Background: a spring balancer pulls on a robot's lower arm through an eye with a roller bearing. This pin holds the eye in a fork of the arm.

All depths run inward from the fork's outer face.
- Near cheek: 0 to 27 mm, bore 46 mm. Far cheek: 83 to 107 mm, bore 40 mm; other parts of the robot lie close behind it.
- Bearing inner ring: bore 40 mm, from 36 to 74 mm. A loose spacer fills the space from there to the far cheek.
- The ring takes its grease from inside, at its middle.
- Pull: 34 kN at most, across the pin.
- The pin goes in and out from the near side, where a face of 74 mm diameter is machined.
- 100 a year.

The pin can go in from one side only, so it steps down: 45.97 mm through the near cheek, then 39.97 mm through bearing and far cheek. The step lies at 36 mm, against the bearing's inner ring. Step, spacer and far cheek together keep the ring in its place along the pin.

Taken as a beam on the cheeks' middles with the pull at one point, the 40 mm part sees 0.69 kNm, about 110 MPa away from the grease hole. That suits 42CrMo4 without hardening, because the rollers run on their own ring and not on the pin.

The pin ends 1 mm inside the far cheek's outer face, so nothing stands out behind. Three M6 screws on a 60 mm circle hold its 72 × 6 mm head. A nipple seat, an axial hole and a 4 mm cross hole bring grease to the middle of the ring.

The model, in build123d:

```python
"""Crank pin. z = 0 is the fork's outer face and z points out of the fork, so the brief's depths are negative here."""

import math
from collections import namedtuple
from build123d import *

STOCK = 3
SLIP = 0.06
EDGE = 0.5
TAP_DRILL = {3: 2.5, 4: 3.3, 5: 4.2, 6: 5, 8: 6.8, 10: 8.5, 12: 10.2, 16: 14, 20: 17.5}
CLEARANCE = {3: 3.4, 4: 4.5, 5: 5.5, 6: 6.6, 8: 9, 10: 11, 12: 13.5, 16: 17.5, 20: 22, 24: 25}
COUNTERBORE = {5: 10, 6: 11, 8: 14.5, 10: 17.5, 12: 20}
ADD = Mode.ADD
CUT = Mode.SUBTRACT
Holes = namedtuple("Holes", "plane at d depth tap sink cone ream fine", defaults=(0, None, 0, False, 0))
Round = namedtuple("Round", "outer inner grooves", defaults=((), ()))  # corners (diameter, z), z rising


def up(x=0, y=0, z=0):
    return Plane((x, y, z), x_dir=(1, 0, 0), z_dir=(0, 0, 1))


def polar(r, angle):
    return r * math.cos(math.radians(angle)), r * math.sin(math.radians(angle))


def circle_of(count, d, start=0):
    return [polar(d / 2, start + 360 * k / count) for k in range(count)]


def outline(plane, corners):
    """A closed outline; a third number rounds that corner."""
    face = Face(Wire.make_polygon([c[:2] for c in corners]))
    for x, y, r in (c for c in corners if len(c) > 2):
        face = face.fillet_2d(r, [face.vertices().sort_by_distance((x, y, 0))[0]])
    return plane * (face if face.normal_at().Z > 0 else -face)


def panel(plane, x0, x1, y0, y1, r=0):
    return outline(plane, [(x, y, r) if r else (x, y) for x, y in ((x0, y0), (x1, y0), (x1, y1), (x0, y1))])


def turned(corners, plane=Plane.XY, mode=ADD):
    """Revolves corners (diameter, z[, radius]) about the plane's z."""
    meridian = Plane(plane.origin, x_dir=plane.x_dir, z_dir=-plane.y_dir)
    revolve(outline(meridian, [(d / 2, *rest) for d, *rest in corners]), Axis(plane.origin, plane.z_dir), mode=mode)


def stepped(z, *steps):
    """Corners of a stepped round from z upward: each step is (diameter, where it ends)."""
    corners = []
    for d, end in steps:
        corners += [(d, z), (d, end)]
        z = end
    return corners


def section(shape):
    """The half section of a Round, anticlockwise, with its square outside edges chamfered."""
    inner = list(shape.inner) or [(0, shape.outer[0][1]), (0, shape.outer[-1][1])]
    ring = [Vector(d / 2, z) for d, z in list(shape.outer) + inner[::-1]]
    corners = []
    for a, b, c in zip(ring[-1:] + ring, ring, ring[1:] + ring[:1]):
        u, v = b - a, c - b
        if b.X > 0 and u.normalized().cross(v.normalized()).Z > 0.99 and min(u.length, v.length) > 2.5 * EDGE:
            corners += [b - u.normalized() * EDGE, b + v.normalized() * EDGE]
        else:
            corners.append(b)
    return [(2 * p.X, p.Y) for p in corners]


def clear(plane, at, size, depth, sunk=0):
    """Clearance holes, counterbored so deep."""
    return Holes(plane, at, CLEARANCE[size], depth + 1, sink=(COUNTERBORE[size], sunk) if sunk else None)


def grease_way(plane, length, journal):
    """An M6 seat for a nipple, a hole along the pin, and one across its journal."""
    cross = Plane(plane.from_local_coords((0, journal / 2, -length)), z_dir=plane.y_dir)
    return [Holes(plane, [(0, 0)], 6, length + 3, tap=8), Holes(cross, [(0, 0)], 4, journal / 2)]


def tap_drill(h):
    return h.d - h.fine if h.fine else TAP_DRILL[h.d]


def drill(*groups):
    tools = []
    for h in groups:
        core = tap_drill(h) if h.tap else h.d
        wide = h.sink[0] if h.sink else h.d
        mouth = [(h.cone, STOCK), (h.cone, 0), (wide, (wide - h.cone) / 2)] if h.cone else [(wide, STOCK)]
        if h.sink:
            mouth += [(wide, -h.sink[1]), (h.d, -h.sink[1])]
        thread = [(h.d, -h.tap), (core, -h.tap)] if h.tap else []
        corners = [(0, STOCK), *mouth, *thread, (core, -h.depth), (0, -h.depth - 0.3 * core)]
        tool = Solid.revolve(outline(Plane.XZ, [(d / 2, z) for d, z in corners]), 360, Axis.Z)
        tools += [place * tool for place in seats(h, sunk=False)]
    if tools:
        add(tools, mode=CUT)


def seats(holes, frame=Location(), lift=0, sunk=True):
    """Where the heads of the screws in these holes bear."""
    z = lift - (holes.sink[1] if holes.sink and sunk else 0)
    return [frame * holes.plane.location * Pos(x, y, z) for x, y in holes.at]


def mill_flats(flats):
    for side in (-1, 1):
        extrude(panel(up(z=flats.z0), -flats.d, flats.d, side * flats.across / 2, side * flats.d), flats.z1 - flats.z0, mode=CUT)


def groove(g, plane=Plane.XY):
    clear_of = g.seat + math.copysign(1, g.seat - g.d)
    turned([(g.d, g.z0), (clear_of, g.z0), (clear_of, g.z1), (g.d, g.z1)], plane, CUT)


def lathe(shape):
    """Adds a Round, with its grooves."""
    turned(section(shape))
    for g in shape.grooves:
        groove(g)


def make_round(shape, *holes, flats=None):
    """A turned piece with its holes."""
    with BuildPart() as part:
        lathe(shape)
        if flats:
            mill_flats(flats)
        drill(*holes)
    return part.part


Bearing = namedtuple("Bearing", "name d outside width ball", defaults=(0,))
EYE_BEARING = Bearing("sealed full-complement roller bearing SL04 5008-PP C3 40x68x38, greased through its inner ring", 40, 68, 38)
BALANCER_X = 190
HUB_X = 137
CLEVIS_RIGHT = 245
CRANK_PIN = (EYE_BEARING.d, 46)
CRANK_SCREWS = circle_of(3, 60, 180)
CRANK_PIN_T = 6
CRANK_PIN_GREASE = grease_way(up(z=CRANK_PIN_T), CRANK_PIN_T + CLEVIS_RIGHT - BALANCER_X, CRANK_PIN[0])
CRANK_PIN_SHAPE = Round(stepped(HUB_X + 2 - CLEVIS_RIGHT, (CRANK_PIN[0] - SLIP / 2, BALANCER_X + EYE_BEARING.width / 2 - CLEVIS_RIGHT), (CRANK_PIN[1] - SLIP / 2, 0), (72, CRANK_PIN_T)))
CRANK_PIN_HOLES = clear(up(z=CRANK_PIN_T), CRANK_SCREWS, 6, CRANK_PIN_T)

result = make_round(CRANK_PIN_SHAPE, CRANK_PIN_HOLES, *CRANK_PIN_GREASE)
```
